- Part of a cargo quadcopter's landing gear: one of four sloping legs between skid and body.
- Datum: the skid's axis, z up the strut.
- Foot fitting: bore 16.2 mm, floor at z = 10, mouth at 42. An M3 bolt crosses at z = 32, square to the skid.
- Cross beam: 16.1 mm eye centred at z = 347. An M3 screw crosses there, parallel to the skid.
- Top socket: bore 16.05 mm, mouth at z = 546, floor at 576. An M3 bolt crosses at z = 566, parallel to the skid.
- Load: 2.8 kN end to end in a hard landing, with some bending outward from the body.
- Wet grass, mud and stones.
- 400 a year.

This is a column, held at both ends and at the beam. The three bores fix the outside at 16 mm, and the two floors fix the length at 566 mm.

I choose 7075 tube with a 1.5 mm wall. At a cross hole 59 mm² remain, so 2.8 kN gives 48 MPa. The longest free bay, skid to beam, is 347 mm. Taken as pinned at both ends, it buckles at about 10.6 kN, nearly four times the load. That leaves strength for the bending, which is harder to predict.

The tube is sawn square, because both ends stand on floors and carry the load there. Three 3.2 mm holes go through both walls for the M3 bolts. The upper two run parallel to the skid, so they lie at the sides of the tube, where outward bending stresses it least. Anodising protects it from mud and water.

The part in build123d (millimetres):

```python
"""Strut. z = 0 is its lower end, 10 mm up the strut from the skid's axis; x runs along the skid."""

from math import cos, radians
from build123d import *

LOWER_Z = 571
SKID_SLEEVE_D = 32
STRUT_D = 16
STRUT_WALL = 1.5
STRUT_L = 566
STRUT_START = 10
SPLAY = 18
SKID_Z = SKID_SLEEVE_D / 2
LEG_L = (LOWER_Z - SKID_Z) / cos(radians(SPLAY))
STRUT_HOLE = 3.2
SOCKET_BOLT_Z = -18
TEE_BOLT_Z = 32
TRAY_Z = 354
BEAM_H = 16
BEAM_Z = TRAY_Z - BEAM_H  # the tray lies on the beams
LOW = (Align.CENTER, Align.CENTER, Align.MIN)
HIGH = (Align.CENTER, Align.CENTER, Align.MAX)


def ring_of(outside, bore, height):
    with BuildPart() as ring:
        Cylinder(outside / 2, height, align=LOW)
        Hole(bore / 2)
    return ring.part


def tube_of(wall, length):
    return ring_of(STRUT_D, STRUT_D - 2 * wall, length)


STRUT_HOLES = [Pos(STRUT_D / 2, 0, z - STRUT_START) * Rot(0, 90, 0) for z in (LEG_L + SOCKET_BOLT_Z, (BEAM_Z + BEAM_H / 2 - SKID_Z) / cos(radians(SPLAY)))]
STRUT_HOLES += [Pos(0, -STRUT_D / 2, TEE_BOLT_Z - STRUT_START) * Rot(90, 0, 0)]

with BuildPart() as strut:
    add(tube_of(STRUT_WALL, STRUT_L))
    with Locations(*STRUT_HOLES):
        Cylinder(STRUT_HOLE / 2, STRUT_D, align=HIGH, mode=Mode.SUBTRACT)

result = strut.part
```
